- Purpose: one upright side of a welded swing arm. It links the arm's top plate to a pivot lower down and behind.
- Datum: the pivot axis, 90 mm above the floor.
- Pivot: a rod end's ball, 16 mm wide, lies against the cheek's outer face. An M12 x 25 bolt comes through it from outside, and must be tightened from there alone.
- Top plate: its edge meets the cheek's inner face from 70 to 192 mm ahead, between 122 and 141 mm up.
- Spring foot: welded below, from 165 mm ahead to the cheek's front; its top lies 18 mm up.
- Loads: 190 N sideways at the pivot when the tyres skid crosswise; about 170 N from the spring.
- Swing: ±3.4°.
- Quantity: 300 a year, in a dry hall.

Bending out of its plane governs this piece, because 190 N acts sideways at a pivot 122 mm below the top plate. In 7.94 mm S235 the weakest section, near the top of the window, sees about 21 MPa.

The outline follows the neighbours. A straight lower edge, 18 mm above the pivot, sits on the spring foot. The upper edge stands 8 mm above the top plate, which gives the weld a corner to lie in. A sloping rear edge leads down to an eye with 18 mm of steel below and behind the pivot's centre.

The M12 thread is tapped in the cheek itself, so that no nut has to be held inside. The bolt reaches through its full thickness. An 84 x 64 mm window with 15 mm corners takes out metal between plate and foot. The cheek is laser-cut, tapped, welded and coated with the arm.

The part in build123d (millimetres):

```python
"""Swing cheek. Flat, with x along the vehicle, its front toward -x, and y the height above the floor. The pivot axis lies at x = 30, y = 90."""

from build123d import *

HEAVY_T = 7.94
YOKE_Z = 172
YOKE_H = 19
YOKE_TOP = YOKE_Z + YOKE_H
SLEW_H = 15
SPINDLE_Z = YOKE_TOP + SLEW_H
SPINDLE_FLANGE = (76, 6)
PIVOT_Y = 30
PIVOT_Z = 90
SWING_Y = (-162, -40)
SWING_Z = SPINDLE_Z + SPINDLE_FLANGE[1]
CHEEK_Z, CHEEK_EYE, CHEEK_WINDOW = (108, 239), 18, (84, 64)


def circles(points, d):
    with BuildSketch() as sketch:
        with Locations(*points):
            Circle(d / 2)
    return sketch.sketch


(front, back), (low, top), eye = SWING_Y, CHEEK_Z, CHEEK_EYE
with BuildPart() as cheek:
    with BuildSketch():
        Polygon((front, low), (PIVOT_Y - 3 * eye, low), (PIVOT_Y - eye, PIVOT_Z - eye), (PIVOT_Y + eye, PIVOT_Z - eye), (PIVOT_Y + eye, PIVOT_Z + eye / 2), (back + 6, top), (front, top), align=None)
        fillet(vertices().filter_by_position(Axis.X, front + 1, PIVOT_Y + eye), 10)
        with Locations(((front + back) / 2, (low + SWING_Z) / 2)):
            RectangleRounded(*CHEEK_WINDOW, 15, mode=Mode.SUBTRACT)
        add(circles([(PIVOT_Y, PIVOT_Z)], 12), mode=Mode.SUBTRACT)  # tapped M12
    extrude(amount=HEAVY_T)

result = cheek.part
```
